- Tops one 60° bay of a welded aluminium dome wall and carries the removable roof there. Four a year.
- Datum: the dome's vertical axis and the bay's middle.
- Upright end plates close the bay at ±30°. Their top edges run from radius 1,860 to 2,005 mm.
- Wall tubes, 50 mm across, end under the flange at radius 1,940 mm, 34 mm either side of the middle, and at radius 1,930 mm, 50 mm in from the outer face of each end plate.
- The roof's rim lies on top, 10 mm thick, over the same radii.
- The roof weighs at most 500 kg and moves at up to 2 g. This bay takes a sixth: 1.6 kN.
- Welding moves the wall by millimetres, and the finished frame is too big for any milling machine.

The end plates set the band: a ring segment from 1,860 to 2,005 mm radius over 60°. It is wide enough to cover every tube end, with room to weld round them.

Strength is no issue at 1.6 kN. Thickness follows from the fastening. A nut under the flange would be awkward among the tubes, so the M10 screws thread into the plate itself, and 15 mm gives them one and a half diameters of aluminium.

Six screws sit at radius 1,975 mm, 6°, 14° and 23° either side of the middle. There they miss the tubes below and stay 30 mm from the edge.

Since welding shifts everything, no hole is finished beforehand. The flange is laser cut, welded on and painted with the frame, all but its top, which stays bare because paint under the rim would creep and slacken the screws; roof and wall are then clamped together, drilled through the rim and tapped here.

CAD program (CadQuery, mm):

```python
"""Infill top flange."""

import math
import cadquery as cq

FLANGE_T = 15
TOP_EDGE = [(0, 1755, 1875), (29, 1815, 1965), (60, 1895, 2045), (90, 1860, 2005)]  # the whole wall's top edge: angle from the dome's front, inner and outer radius; the last row is the end of this bay, which keeps those radii throughout


def sector(inner, outer, span):
    """A piece of a ring, symmetric to +x."""
    ends = [[(r * math.cos(math.radians(a)), r * math.sin(math.radians(a))) for a in (-span / 2, 0, span / 2)] for r in (inner, outer)]
    return (
        cq.Workplane("XY")
        .moveTo(*ends[0][0])
        .threePointArc(ends[0][1], ends[0][2])
        .lineTo(*ends[1][2])
        .threePointArc(ends[1][1], ends[1][0])
        .close()
    )


ARC_SPAN, ARC_IN, ARC_OUT = 60, TOP_EDGE[-1][1], TOP_EDGE[-1][2]
ARC_BOLTS = [((ARC_OUT - 30) * math.cos(math.radians(a)), (ARC_OUT - 30) * math.sin(math.radians(a))) for a in (-23, -14, -6, 6, 14, 23)]


def arc_plate(inner, outer, span, thickness, spots, d):
    holes = cq.Workplane("XY").pushPoints(spots).circle(d / 2).extrude(thickness)
    return sector(inner, outer, span).extrude(thickness).cut(holes)


def make_infill_top_flange():
    return arc_plate(ARC_IN, ARC_OUT, ARC_SPAN, FLANGE_T, ARC_BOLTS, 10)


result = make_infill_top_flange()
```
